Upright of a steel door frame, on the lock side. Insets run from the leaf's lock edge inward, depths back from its landing face, heights from its middle, which is 1,028 mm over the floor.

- Leaf 2,000 mm high, its edge stepped at insets 18, 32 and 46, with seal faces at depths 19, 84 and 97. Keep 5 mm beside the steps, 4 mm behind the seal faces.
- Frame back at depth 130. The wall opening's edge lies at inset −40; its joint must be covered.
- Head and sill meet it at closed corners.
- Seven 16 mm bolts at depth 50, heights −204, −179, −154, 58, 261, 286, 311. A plate welded behind carries them.
- Strike: 50 mm high at height −96, flush, reaching from the front corner to depth 76, shifting 1 mm either way; its lip dips to inset 7.
- Three 10 mm wall anchors at depth 70, heights 0 and ±700; collars to 18 mm. Each holds the jamb by a 4 mm plate, welded across its open back at inset −28 to −32.
- 2,000 a year, many heights.

With the gaps taken off the leaf's steps, the jamb's webs fall at insets 13, 27 and 41 and its seal lands at depths 23, 88 and 101. One strip of 1.5 mm DC01 steel, laser-cut and folded on the brake, makes the whole section, and suits orders in many heights.

The face flange runs out to inset −60, 20 mm past the edge of the wall opening. The back part stops at −28, which leaves 12 mm for fitting, but only 8 mm at the anchor plates.

All openings are in the first web. The bolt holes are 20 mm, 2 mm clear all round, and the plate behind shares the load. The strike's window is 51 mm high and ends at depth 77.5, so the strike can shift its full 1 mm. It also cuts through the front corner to inset 6, which clears the lip. The anchor holes are 20 mm, so collars pass.

Both ends are mitred, to the head and to the sill; the face flange is cut square where it meets the floor. Powder coat follows welding.

The model, in CadQuery:

```python
"""Lock jamb."""

import cadquery as cq

LEAF_H = 2000
LEAF_Z = 28
SHEET = 1.5
FRAME_R = 4
WEBS = (18, 32, 46)  # insets of the leaf's three steps
LANDS = (19, 84, 97)  # depths of the faces that press the seals
GAP = 5
SEAL_GAP = 4
REBATE = WEBS[0] - GAP  # inset of the frame's first web
FRAME_FACE, FRAME_BACK, FRAME_FLANGE, FRAME_RETURN = LANDS[0] + SEAL_GAP, 130, 60, 26
ANCHOR_HS = (-700, 0, 700)
ANCHOR_DEPTH = 70
CAP_D = 20
LOCK_Y = 50
LEVER_H = -124
NIGHT_H = 40
KEY_H = 286
LOCKS = [  # height, bolts
    (LEVER_H, (-30, -55, -80)), (NIGHT_H, (18,)), (KEY_H, (-25, 0, 25))]
BOLT_D = 16
LATCH_UP = 28
BOLT_PLAY = 2
STRIKE_H = LEVER_H + LATCH_UP
STRIKE_W = 50
STRIKE_BACK = 76
STRIKE_SHIFT = 1
LIP_L = 6


def block(x0, x1, y0, y1, z0, z1):
    return cq.Workplane().box(x1 - x0, y1 - y0, z1 - z0, centered=False).translate((x0, y0, z0))


HALF = SHEET / 2
STAIR = [(u, y) for u, a, b in zip(WEBS, LANDS, LANDS[1:]) for y in (a, b)]
FRAME_SECTION = [*((u - GAP - HALF, y + SEAL_GAP + HALF) for u, y in (*STAIR, (WEBS[-1], LANDS[-1]))),
                 (WEBS[-1] - GAP - HALF, FRAME_BACK - HALF), (HALF - LEAF_Z, FRAME_BACK - HALF), (HALF - LEAF_Z, FRAME_BACK - FRAME_RETURN)]


def folded(section, length, r):
    """A sheet with square bends, drawn up one side of its centre line and back down the other."""
    bend = r + HALF
    profile = cq.Workplane("YZ").moveTo(section[0][0], section[0][1] + HALF)
    for path in (section, section[::-1]):
        points = [cq.Vector(*p) for p in path]
        for before, corner, after in zip(points, points[1:], points[2:]):
            d0 = (corner - before).normalized()
            d1 = (after - corner).normalized()
            centre = corner + (d1 - d0) * bend
            radius = bend - HALF * d0.cross(d1).z
            start = centre - d1 * radius
            middle = centre + (d0 - d1).normalized() * radius
            end = centre + d0 * radius
            profile = profile.lineTo(start.x, start.y).threePointArc((middle.x, middle.y), (end.x, end.y))
        d = (points[-1] - points[-2]).normalized()
        side = cq.Vector(-d.y, d.x) * HALF
        for tip in (points[-1] + side, points[-1] - side):
            profile = profile.lineTo(tip.x, tip.y)
    return profile.close().extrude(length)


def mitred(section, length, r):
    """The flats meet at 45 degrees and the webs corner to corner; only the bends that turn inward are relieved."""
    reach = r + HALF
    far = 2 * FRAME_FLANGE
    piece = folded(section, length / 2 + FRAME_FLANGE, r).cut(
        cq.Workplane("XY")
        .polyline([(length / 2 + far, -far), (length / 2 + far, far), (length / 2 - far, far)])
        .close()
        .extrude(2 * FRAME_BACK)
    )
    for (u, y0), (v, y1) in zip(section, section[1:]):
        if u == v:
            piece = piece.cut(block(length / 2 - u - HALF, length, u - reach, u + reach, min(y0, y1) - HALF, max(y0, y1) + HALF))
    for (before, _), (u, y), (after, _) in zip(section, section[1:], section[2:]):
        if max(before, after) > u:
            piece = piece.cut(block(length / 2 - u - reach, length, u - HALF, u + reach, y - reach, y + reach))
    return piece.mirror("YZ", union=True)


def web_holes(points, diameter):
    """Cutters through the first web: x along the piece, y the depth."""
    return (
        cq.Workplane("XZ", origin=(0, REBATE, 0))
        .pushPoints(points)
        .circle(diameter / 2)
        .extrude(SHEET)
    )


piece = mitred([(-FRAME_FLANGE, FRAME_FACE + HALF), *FRAME_SECTION], LEAF_H, FRAME_R)
piece = piece.cut(block(-LEAF_H, -LEAF_H / 2 - LEAF_Z, -2 * FRAME_FLANGE, 2 * FRAME_FLANGE, 0, 2 * FRAME_BACK))
piece = piece.cut(web_holes([(h, ANCHOR_DEPTH) for h in ANCHOR_HS], CAP_D))
piece = piece.cut(web_holes([(h + up, LOCK_Y) for h, bolts in LOCKS for up in bolts], BOLT_D + 2 * BOLT_PLAY))

# the strike lies flush in this window
result = piece.cut(
    block(
        STRIKE_H - (STRIKE_W + 1) / 2, STRIKE_H + (STRIKE_W + 1) / 2,
        REBATE - LIP_L - 1, REBATE + LIP_L + 1,
        FRAME_FACE, STRIKE_BACK + STRIKE_SHIFT + 0.5,
    )
)
```
